Crews lift this cover off a robot's battery bay to change two lead batteries. The bay drains by itself, so the cover only has to keep hands, stones and most of the rain out.

Datum: x = 0 at the seam with the next deck plate, running forward; y from the centreline; mm.
- Bay: x 0 to 434, hull sides at y ±165, 318 apart inside.
- Two carrying rails run above the hull's edges, 333 apart. Each has a post, 25 square, against the hull's side at x = 180; the posts are 330 apart. The cover must come out between them.
- M6 threads at x = 8, 319 and 414, y ±151.5.
- Arm actuators sweep up to 7 past the seam, within y ±44.
- Battery tops are 42 below the cover. Someone leaning on its middle with 200 N mustn't touch them.
- Outdoor use, handled with bare hands. 40 a year.

A single flat plate will do if it is stiff enough over the batteries. I take 2.5 mm 5052 sheet, cut by laser. With 200 N in the middle of the 318 mm span, spread over 300 mm of length, it sags FL³/48EI = about 5 mm, well short of the 42 mm to the batteries. The stress is about 50 MPa. Folded edges would be stiffer, but they would catch on the hull when the plate is slid out.

The plate is 433 x 327 mm. At 330 mm it would cover the hull's sides to their outer faces but have no play at the rails' posts, so a hull welded slightly narrow would jam it. 327 mm gives 1.5 mm at each post and 3 mm to each rail, and still covers 4.5 mm of each 6 mm hull side; the fit there must be tried. It then slides out forward without taking the rails off. A notch 94 mm wide reaches 18 mm past the seam and clears the actuators by 11 mm ahead and 3 mm at each side.

Six 7 mm holes give M6 screws some play for a welded hull. Because it is handled at every battery change, its cut edges are broken by 0.3 mm and it is painted all over.

The part in build123d (millimetres):

```python
"""Battery hatch. The seam, x = 0 in the brief, lies at x = 36 here; z = 0 is the underside."""

from build123d import *

Z = Vector(0, 0, 1)
SIDES = (-1, 1)  # right, left
CUT = Mode.SUBTRACT
CLEAR = {3: 3.4, 4: 4.5, 5: 5.5, 6: 6.6, 8: 9, 10: 11}
HULL_Y = 165
SIDE_T = 6
HATCH_T = 2.5
INNER_Y = HULL_Y - SIDE_T
NOSE_X = 470
LEDGE = 15
SEAM_X = 36
LEDGE_Y = INNER_Y - LEDGE / 2
HATCH_SCREWS = (44, 355, 450)
SLOT_XS = (-115, 54)
SLOT_Y = 47
POST_PLAY = 1.5  # between the plate and each rail post, which stands against the hull's side


def both(half):
    return -half, half


def rod(d, start, direction, length, mode=Mode.ADD):
    with Locations(Plane(start, z_dir=direction)):
        Cylinder(d / 2, length, align=(Align.CENTER, Align.CENTER, Align.MIN), mode=mode)


def cone(d, end_d, start, direction, length, mode=Mode.ADD):
    with Locations(Plane(start, z_dir=direction)):
        Cone(d / 2, end_d / 2, length, align=(Align.CENTER, Align.CENTER, Align.MIN), mode=mode)


def drill(d, mouths, direction, depth, sink=0):
    """Plain holes; sink is the diameter of a 90 degree countersink or lead-in."""
    for mouth in mouths:
        rod(d, mouth, direction, depth, CUT)
        if sink:
            cone(sink, d, mouth, direction, (sink - d) / 2, CUT)


def outline(corners, discs=()):
    """A sketch through corners (u, v) or (u, v, radius), with discs (u, v, diameter) added."""
    with BuildSketch(mode=Mode.PRIVATE) as sketch:
        points = [c[:2] for c in corners]
        area = sum(a[0] * b[1] - a[1] * b[0] for a, b in zip(points, points[1:] + points[:1]))
        Polygon(*points[::1 if area > 0 else -1], align=None)
        for u, v, *radius in corners:
            if radius and radius[0]:
                fillet(sketch.vertices().sort_by_distance((u, v, 0))[0], radius[0])
        for u, v, d in discs:
            with Locations((u, v)):
                Circle(d / 2)
    return sketch.sketch


def oblong(us, vs, radius=0):
    return outline([(us[0], vs[0], radius), (us[1], vs[0], radius), (us[1], vs[1], radius), (us[0], vs[1], radius)])


def along_z(sketch, zs, mode=Mode.ADD):
    """Extrudes a sketch in x, y."""
    extrude(Plane.XY.offset(min(zs)) * sketch, abs(zs[1] - zs[0]), dir=Z, mode=mode)


def on_ledges(xs):
    return [(x, s * LEDGE_Y) for x in xs for s in SIDES]


xs = (SEAM_X, NOSE_X)
screws = on_ledges(HATCH_SCREWS)
notch = SLOT_XS

with BuildPart() as plate:
    along_z(oblong((xs[0] + 0.5, xs[1] - 0.5), both(HULL_Y - POST_PLAY), 2), (0, HATCH_T))
    along_z(oblong(notch, both(SLOT_Y), 6), (0, HATCH_T), CUT)
    drill(CLEAR[6] + 0.4, [(*p, 0) for p in screws], Z, HATCH_T)

result = plate.part
```
